Two small ball bearings carry a belt idler's shaft in a robot's forearm. The shaft is pressed through both inner rings in one stroke. Without support between them, the force would pass through the balls and dent them.

Given, in mm:

- Bearings 8 × 16 × 5; inner rings about 10.5 across at the face.
- Housing shoulders hold the outer rings 18.5 apart. Between them the housing's bore is 14.
- Shaft: 8, pressed in from one end, its tip chamfered by 0.5.
- Meanwhile a tubular anvil backs the far bearing's inner ring, and only that. The shaft's tip runs on into it, 27 past the bearing.
- The part is put in loose, between the two bearings, before the shaft. The shaft must find its way through unaided.
- It then turns with the shaft and must touch nothing that stands still.
- 800 a year, one in each robot.

A plain ring between the inner rings carries the pressing force from the near one to the far one, and so into the anvil: the balls see none of it. Its length is 18.5 mm, the same as the distance between the outer rings' shoulders. The two must agree within 0.02 mm: with a shorter ring the balls take the force until the gap closes, and a longer one holds the inner rings apart and strains them.

The ends are 10.5 mm across, so they bear on the inner rings only. Between these 1 mm noses the ring swells to 13 mm. That belly keeps it near the axis while it lies loose: in the 14 mm bore it can sink by 0.5 mm at most. The shaft's tip has a radius of 3.5 mm, and 3.5 + 0.5 = 4.0 still enters the spacer's 4.05 mm bore radius. Once the shaft is home, the ring can sit 0.05 mm off the axis, and at least 0.45 mm of air remains all round.

It is turned from C45 bar and oiled, with 0.3 mm chamfers.

CAD program (CadQuery, mm):

```python
"""Idler spacer."""

import cadquery as cq

BREAK = 0.3

B688 = (8, 16, 5)
PULLEY_L = 13
BELT_Y = 84  # middle of the idler's belt that runs nearer to the bearings
IDLER_END = 48
IDLER_TOP = BELT_Y - PULLEY_L / 2 - 1


def spacer(bearing, nose, gap):
    """Lies between the inner rings of two bearings, so that the anvil backs both while their shaft is pressed in, and the balls take no load.
    Its belly keeps it near the axis until then; gap: the step of the housing's bore between the bearings."""
    d, low, high = gap
    belly = (
        cq.Workplane("XY", origin=(0, 0, low + 1))
        .circle((d - 1) / 2)
        .extrude(high - low - 2)
        .edges("%CIRCLE")
        .chamfer(BREAK)
    )
    return (
        cq.Workplane("XY", origin=(0, 0, low))
        .circle(nose / 2)
        .extrude(high - low)
        .union(belly)
        .faces(">Z")
        .workplane()
        .hole(bearing[0] + 0.1)
        .faces("<Z or >Z")
        .edges()
        .chamfer(BREAK)
    )


IDLER_SPACER = spacer(B688, 10.5, (14, IDLER_END + B688[2], IDLER_TOP - B688[2]))

result = IDLER_SPACER
```
